The camera in our quadcopter's nose hangs between two posts, and needs a holder on each side. The pilot tilts it by hand, and it must stay where it is put.

Take one post's axis as datum. The post is a hexagon, 5.5 mm over flats and 6.35 over corners, standing at any angle, between two plates 35 mm apart. The camera's side face is 8.75 mm inboard of that axis. Its pivot, an M2 thread 4 mm deep, is 17.25 mm behind the axis at half height. The case reaches 6 mm before and behind the pivot and is 19 mm high.

In hard climbs the 9 g camera weighs almost nine times as much, and its lens then tries to turn it with about 3.5 N mm. Rotor vibration should not reach the picture. No tools at the post, please. 10,000 a year, left and right together.

A soft part can grip the post, damp the camera and give friction at the pivot all at once, so I mould it in TPU.

A tube 9.2 mm across goes over the post. Its bore is 5.7 mm at the middle, tighter than the hexagon's corners, and stretches over them however they stand. From the tube a wall bends inward, thinning from 5.6 mm to 3 mm, and runs back along the camera. The wall's face lies 0.1 mm inside the camera's, so the M2 screw draws the two together and friction holds the tilt. That hold has to be tried with a lens fitted.

The cheek is 35 mm high, so the plates keep it from sliding on the post. It is parted at half height, with 0.5° of draft to both ends. Both halves are therefore alike, and the same moulding turned over fits the other side. The 2.2 mm pivot hole lies on the parting line and is formed by a side pin.

The part in CadQuery (millimetres):

```python
"""Camera cheek. The right cheek as seen from the front, about its standoff and parted at half height; -x is inboard and +y is back. Turned over, it is the left one."""

import cadquery as cq

STANDOFF_H = 35
M2_CLEAR = 2.2
NOSE_X = 18.25
NOSE_Y = -103.25
CAMERA_W = 19
CAMERA_Y = -86
CHEEK_T, CHEEK_KNEE_Y, CHEEK_BACK_Y = 3, -96, -79
SOFT_TUBE_D, SOFT_DRAFT = 9.2, 0.5
SOFT_BORE = 5.7  # stretches over a standoff's corners, however they stand
CHEEK_SQUEEZE = 0.1


def outline(corners):
    """A polygon through corners (x, y, radius)."""
    points = [corner[:2] for corner in corners]
    sketch = cq.Sketch().polygon(points + points[:1])
    for x, y, radius in corners:
        if radius:
            sketch = sketch.reset().vertices(cq.selectors.NearestToPointSelector((x, y, 0))).fillet(radius)
    return sketch.reset()


inner, back, knee = CAMERA_W / 2 - CHEEK_SQUEEZE - NOSE_X, CHEEK_BACK_Y - NOSE_Y, CHEEK_KNEE_Y - NOSE_Y
profile = (
    outline([(-3, -2.5, 0), (0.5, 3, 0), (inner + CHEEK_T, knee + 2, 3), (inner + CHEEK_T, back, 1), (inner, back, 1), (inner, knee, 3)])
    .circle(SOFT_TUBE_D / 2)
    .clean()
)
bore = cq.Workplane("XY").circle(SOFT_BORE / 2).extrude(STANDOFF_H / 2, taper=-SOFT_DRAFT)
screw = (
    cq.Workplane("YZ", origin=(inner, CAMERA_Y - NOSE_Y, 0))
    .circle(M2_CLEAR / 2)
    .extrude(2 * CHEEK_T, both=True)
)
cheek = (
    cq.Workplane("XY")
    .placeSketch(profile)
    .extrude(STANDOFF_H / 2, taper=SOFT_DRAFT)
    .cut(bore)
    .mirror("XY", union=True)
    .cut(screw)
)

result = cheek
```
